A kettle's lid is held shut by this latch, which a finger draws back to open it. Heights are from the top of the jug's rim, distances from the mouth's centre, with the spout in front. The rim's lip has its inner edge 38.7 mm in front and its underside 3.2 mm down. The latch slides on a steel floor 9.6 mm down, between guides 9.2 mm apart. In front the floor turns up into a wall, which the nose passes through a notch 9.2 mm wide with its lower edge 8 mm down. A rib of the lid, 1.5 mm wide, has its lower edge 5 mm down and its front end 24 mm forward, and serves as the end stop. A spring, 4 mm in diameter and 16 mm long, pushes the latch forward with 2.4 N from a post 7 mm in front of the centre. The finger reaches in through a dish 40 mm across, centred 2.5 mm forward, and may pull with 30 N. The lid must also shut by a push alone. Steam surrounds the latch; 200,000 are made a year.

Sliding on steel and plastic in steam without grease points to acetal, in a grade for hot water. It is moulded in one piece: nose, bar and finger pad.

The nose reaches 40.8 mm forward, 2.1 mm under the lip. After 3.5 mm of travel it clears the lip by 1.4 mm. Its underside slopes at 56 degrees, so it rides over the rim when the lid is pushed shut.

The bar is 8.6 mm wide, which leaves 0.3 mm to each guide. A slot 4.5 mm wide holds the spring, and the slot's rear end rests against the post when the latch is forward. A step on the bar meets the lid's rib at full travel; at 30 N it bears on 1.3 by 1.5 mm, or 15 MPa.

The pad's face is hollowed for the fingertip and cored out behind to 1.8 mm.

The part in CadQuery (millimetres):

```python
"""Latch."""

import math

import cadquery as cq

DRAFT = 0.6
TOP = cq.Plane(cq.Location((-2.5, 0, 8.1), (0, -5.5, 0)))
DISH_R = 20
PAD_X = 2.5
PAD_Z = 0.2
PAD_HOLLOW = 60
LINER_DEPTH = 10
LINER_T = 0.4
SLIDE_Z = LINER_T - LINER_DEPTH
BAR_W, BAR_H, NOSE_X, NOSE_Z, RAMP, TRAVEL = 8.6, 4.3, -40.8, (-7.7, -3.7), 2.3, 3.5
SPRING_X = -23
SPRING_L = 16
SPRING_D = 4
POST_L = 2.5
LAP = 1  # the rib over the spring already covers the slider at rest, so their edges never meet


def before_pad(off):
    """All that lies in front of the slider's hollow finger face, moved by off."""
    tilt = cq.Location((PAD_X - PAD_HOLLOW, 0, 3), (0, 1.5, 0))
    half_turn = cq.Location((0, 0, 0), (0, 0, 1), 180)  # keeps the seam away from the finger face
    return cq.Workplane(cq.Plane(tilt * half_turn)).cylinder(50, PAD_HOLLOW + off)


def below_top(off):
    """All that lies below the sloping top, moved by off."""
    return cq.Workplane(TOP).workplane(offset=off).rect(80, 80).extrude(-40)


latch = (
    cq.Workplane("XY", origin=(TOP.origin.x, 0, SLIDE_Z))
    .circle(DISH_R + 1.1)
    .extrude(25, taper=1)
    .intersect(below_top(PAD_Z))
    .cut(before_pad(0))
)
# the edge between finger face and top
latch = latch.edges(cq.selectors.NearestToPointSelector((PAD_X, 0, TOP.origin.z))).fillet(0.8)
latch = latch.cut(below_top(PAD_Z - 1.8).cut(before_pad(1.8)))

# bar, spring window and nose
stop = SPRING_X - LAP - TRAVEL
bar = (
    cq.Workplane("XZ")
    .polyline([
        (PAD_X + 1, SLIDE_Z), (PAD_X + 1, SLIDE_Z + BAR_H), (stop, SLIDE_Z + BAR_H), (stop, NOSE_Z[1]), (NOSE_X, NOSE_Z[1]),
        (NOSE_X, NOSE_Z[1] - 0.6), (NOSE_X + RAMP, NOSE_Z[0]), (SPRING_X - 3.5, NOSE_Z[0]), (SPRING_X - 2.5, SLIDE_Z),
    ])
    .close()
    .extrude(BAR_W, both=True)
)
sides = cq.Workplane("XY", origin=(0, 0, SLIDE_Z)).rect(100, BAR_W).extrude(10, taper=DRAFT)
window_l, window_w = SPRING_L + POST_L, SPRING_D + 0.5
widening = 2 * 10 * math.tan(math.radians(DRAFT))
window = (
    cq.Workplane("XY", origin=(SPRING_X + window_l / 2, 0, SLIDE_Z))
    .rect(window_l, window_w)
    .workplane(offset=10)
    .rect(window_l + widening, window_w + widening)
    .loft(ruled=True)
)
bar = bar.intersect(sides).cut(window)

result = latch.union(bar)
```
